This piece closes the bottom of a small electric gripper and holds its cable connector.

- Datum: centre of the underside, Z up. The 57 x 30 mm housing sits at z = 12.
- Housing: M3 threads at (±24.5, ±10.5), 2 mm dowels at (6.5, ±12.4) standing 3 mm down.
- Customer's base plate: M3 screws at (±6, ±11.5), 3 mm pins at (0, ±11.5).
- M8 x 1 panel connector through the rear (+Y) side, axis at x = 14.6, z = 6. It goes in from inside with its lead on. Flange 10 mm with flats 8.8 apart; nut outside, 10 across flats. It mustn't turn.
- A sensor board, 22 mm across, hangs down to z = 8.8; its screws reach 6.8 and its plug, 8 mm wide, 5.9. Ribbon leads pass below.
- A circuit board 25.6 mm wide, at x = -17, must be held up at z = 12. Its plugs hang below it to z = 10.8, between x = -20.6 and -13.4 and out to y = ±10.9; loose leads loop from them down to z = 6.85.
- 1,500 a year; IP40.

Holes come from below, above and behind, so I mill it from 6061-T6 bar in three set-ups and anodise it.

The inside is stepped. A trough 13 mm wide goes down to a 1.5 mm floor for the ribbons and the sensor's plug. Beside it a shelf stays 6.2 mm thick, because the base plate's M3 holes need 5.3 mm with their drill points. The shelf still clears the sensor's screws by 0.6 mm.

The upper bay is 23 mm wide. The circuit board is 25.6, so about 1.3 mm of each end rests on the rim.

The connector has its own pocket behind a 3 mm wall. Its lower flat lies 0.1 mm above the floor, which stops it turning while the nut is tightened. The cap is 0.3 mm smaller than the housing all round, so a small mismatch doesn't leave a proud edge. Counterbores sink the four M3 heads, leaving the underside flat for the base plate.

The part in CadQuery (millimetres):

```python
"""Base cap."""

import math
import cadquery as cq

WIDTH, DEPTH, CORNER = 57, 30, 1
CAP_H = 12
CAP_INSET = 0.3
PITCH = {1.6: 0.35, 2: 0.4, 3: 0.5, 4: 0.7}
CLEAR, COUNTERBORE = {2: 2.2, 3: 3.4}, {2: 4.1, 3: 5.8}
DRILL_POINT, REAM_STOCK, REAM_RUN, LEAD_IN = 140, 0.2, 0.6, 0.3
DOWEL_D, DOWEL_L, DOWEL_SLIP = 2, 6, 0.02
DOWEL_ROOM = DOWEL_L / 2 + 0.3
MOUNT_PIN = 3
BASE_COLUMNS, BASE_ROWS, BASE_DEEP = 12, 23, 4
ROOM_L = 52
BAY_OUT = 21.2
TIE_X = 49
TIE_Y = 21
BODY_PINS = [(6.5, 12.4), (6.5, -12.4)]  # both on one side, so the cap fits one way only
CAP_FLOOR, CAP_TROUGH, CAP_SHELF, CAP_BAY, CAP_R = 1.5, 13, 6.2, 23, 3.5
CAP_GRIP = 6
INLET_X, INLET_WALL, INLET_HOLE, INLET_POCKET, INLET_R = 14.6, 3, 8.1, 12.6, 1.5
INLET_Y, INLET_Z = DEPTH / 2 - CAP_INSET - INLET_WALL, CAP_H / 2  # at any angle, the nut's corners stay within the cap's height
TIES = [(i * TIE_X / 2, j * TIE_Y / 2) for i, j in ((1, 1), (-1, 1), (-1, -1), (1, -1))]
BASE_THREADS = [(i * BASE_COLUMNS / 2, j * BASE_ROWS / 2) for i, j in ((1, 1), (-1, 1), (-1, -1), (1, -1))]
BASE_PINS = [(0, BASE_ROWS / 2), (0, -BASE_ROWS / 2)]


def stepped_hole(steps, point=False, mouth=0):
    """A cutter for a hole of (diameter, depth) steps, with a drill's point and a chamfered mouth."""
    first = steps[0][0] / 2
    profile, top = [(0, 0), (first + mouth, 0)], mouth
    for d, depth in steps:
        profile += [(d / 2, -top)] * bool(top) + [(d / 2, -depth)]
        top = depth
    tip = steps[-1][0] / 2 / math.tan(math.radians(DRILL_POINT / 2)) if point else 0
    profile.append((0, -top - tip))
    return cq.Workplane("XZ").polyline(profile).close().revolve(360, (0, 0, 0), (0, 1, 0)).val()


def drilled_for(size, deep):
    """How deep the core hole goes under a thread."""
    return round(deep + 1.6 * PITCH[size], 1)


def blind_thread(size, deep):
    return stepped_hole([(size, deep), (size - PITCH[size], drilled_for(size, deep))], point=True)


def blind_dowel_hole(d, deep):
    return stepped_hole([(d, deep), (round(d - REAM_STOCK, 1), deep + REAM_RUN)], point=True, mouth=LEAD_IN)


def cap_trough():
    return (
        cq.Workplane("XY", origin=(0, 0, CAP_FLOOR))
        .rect(ROOM_L, CAP_TROUGH)
        .extrude(CAP_H)
        .edges("|Z")
        .fillet(CAP_R)
    )


def cap_bay():
    """Room for the sensor board and the circuit board's plugs; the rim beside it holds the circuit board up."""
    r = CAP_BAY / 2
    return (
        cq.Workplane("XY", origin=(0, 0, CAP_SHELF))
        .moveTo(0, -r)
        .threePointArc((r, 0), (0, r))
        .lineTo(-BAY_OUT, r)
        .lineTo(-BAY_OUT, -r)
        .close()
        .extrude(CAP_H)
        .edges("|Z and <X")
        .fillet(CAP_R)
    )


def inlet_pocket():
    """The connector goes in from here with its lead on; the floor keeps its flange from turning."""
    return (
        cq.Workplane("XY", origin=(INLET_X, INLET_Y / 2, CAP_FLOOR))
        .rect(INLET_POCKET, INLET_Y)
        .extrude(CAP_H)
        .edges("|Z")
        .fillet(INLET_R)
    )


base_thread = blind_thread(3, BASE_DEEP)
base_pin = blind_dowel_hole(MOUNT_PIN, BASE_DEEP)
body_pin = blind_dowel_hole(DOWEL_D + DOWEL_SLIP, DOWEL_ROOM)
inlet = stepped_hole([(INLET_HOLE, INLET_WALL)], mouth=LEAD_IN)

cap = (
    cq.Workplane("XY")
    .rect(WIDTH - 2 * CAP_INSET, DEPTH - 2 * CAP_INSET)
    .extrude(CAP_H)
    .edges("|Z")
    .chamfer(CORNER)
    .faces("<Z")
    .edges()
    .chamfer(LEAD_IN)
    .cut(cap_trough())
    .cut(inlet_pocket())
    .cut(cap_bay())
)
cap = (
    cap.faces("<Z")
    .workplane(origin=(0, 0, 0))
    .pushPoints(TIES)
    .cboreHole(CLEAR[3], COUNTERBORE[3], CAP_H - CAP_GRIP)
    .pushPoints(BASE_THREADS)
    .cutEach(lambda loc: base_thread.moved(loc), True)
    .pushPoints(BASE_PINS)
    .cutEach(lambda loc: base_pin.moved(loc), True)
)
cap = (
    cap.copyWorkplane(cq.Workplane("XY", origin=(0, 0, CAP_H)))
    .pushPoints(BODY_PINS)
    .cutEach(lambda loc: body_pin.moved(loc), True)
)
cap = (
    cap.copyWorkplane(cq.Workplane("ZX", origin=(INLET_X, DEPTH / 2 - CAP_INSET, INLET_Z)))
    .pushPoints([(0, 0)])
    .cutEach(lambda loc: inlet.moved(loc), True)
)

result = cap
```
